- A target that tells a laser sensor that a ring's gate is shut.
- It stands on the gate's outer plate, 7.4 thick, at an M8 thread. As the ring turns, fixed parts pass 1 mm behind the plate.
- The beam comes from below, parallel to the plate within 1°, from almost 0.9 m away. It crosses 17 to 21 from the plate's face, as the ring leans under load.
- A seam cover 15 thick lies on the plate in the beam's path, below the target.
- A fixed wall passes 32 from the plate's face.
- Dust, spatter; no load.
- Yearly need: 12.

The spot wanders between 17 and 21 mm from the plate, and the wall passes at 32. A height of 28 keeps the spot at least 7 mm from the end and still clears the wall by 4 mm.

A round post looks the same to the beam however far it is turned on its screw, so it needs no alignment. At 24 mm across it gives the beam a broad back.

The screw's head sits in a counterbore 15 across and 10 deep. That leaves 18 mm under the head, so an M8 × 25 enters the plate by 7 mm and stops 0.4 short of its back, clear of the fixed parts there.

It is turned from S355 bar, drilled, counterbored and parted off.

The part in OpenSCAD (millimetres):

```openscad
// Gate dog.

$fn = 96;

CLEAR_M8 = 9;  // clearance hole
CBORE_D = 15;  // for an M8 cap screw
CBORE_H = 9;
LEAD = 0.5;  // lead-in chamfer of bores, spigots and shaft ends
GATE_DOG_D = 24;
GATE_DOG_H = 28;
eps = 0.01;

// What the gate's sensor sees.
module gate_dog() {
    difference() {
        union() {
            cylinder(h = GATE_DOG_H - LEAD, d = GATE_DOG_D);
            translate([0, 0, GATE_DOG_H - LEAD])
                cylinder(h = LEAD, r1 = GATE_DOG_D / 2, r2 = GATE_DOG_D / 2 - LEAD);
        }
        translate([0, 0, -eps])
            cylinder(h = GATE_DOG_H + 2 * eps, d = CLEAR_M8);
        translate([0, 0, GATE_DOG_H - CBORE_H - 1])
            cylinder(h = CBORE_H + 1 + eps, d = CBORE_D);
    }
}

gate_dog();
```
